On the front and rear of each transformer limb, a steel tie plate 50 mm wide runs up past the core, 4 mm off its outermost sheets, which are 90 mm wide. The core may be earthed at one point only, so something must keep plate and sheets apart over the free height of 842 mm between two yoke boards. Glass tape is later drawn tight round limb and plates, and leaves room for a width of 80 mm in the gap. It is hot there, inside a class H winding. Yearly number: 1,800.

A second contact between core and frame would close a loop round part of the flux, and current would flow in it. The gap therefore gets a solid insulating strip, not just air that the tape could squeeze shut.

Glass-epoxy laminate is stiff and does not creep away under the tape's pressure. For this place it has to be ordered in a class H grade. The strip is sawn from 4 thick plate and needs no other work.

Its length of 842 fills the space between the boards, so it cannot slide up or down. At 62 wide it stands 6 proud of the plate on each side; a plate that sits a little askew still rests on laminate, and the surface path from steel to core is 10 instead of 4.

CAD program (OpenSCAD, mm):

```openscad
// Tie strip. Keeps the tie plate off the limb, from yoke board to yoke board.

$fn = 96;

CHANNEL_H = 180;
CHANNEL_W = 70;
WEB_Y = 130;
LOWER_Z = CHANNEL_W + CHANNEL_H / 2;
UPPER_Z = 1172;
STEPS = [[220, 65], [200, 79], [180, 91], [150, 103], [120, 112], [90, 118]];  // sheet width, half stack
CORE_Y = STEPS[len(STEPS) - 1][1];
TIE_T = 8;
TIE_Y = WEB_Y - TIE_T;
YOKE_BOARD = [1460, 170, WEB_Y - CORE_Y];
TIE_STRIP = [62, UPPER_Z - LOWER_Z - YOKE_BOARD[1], TIE_Y - CORE_Y];

module slab(size) {
    translate([-size[0] / 2, -size[1] / 2, 0])
        cube(size);
}

slab(TIE_STRIP);
```
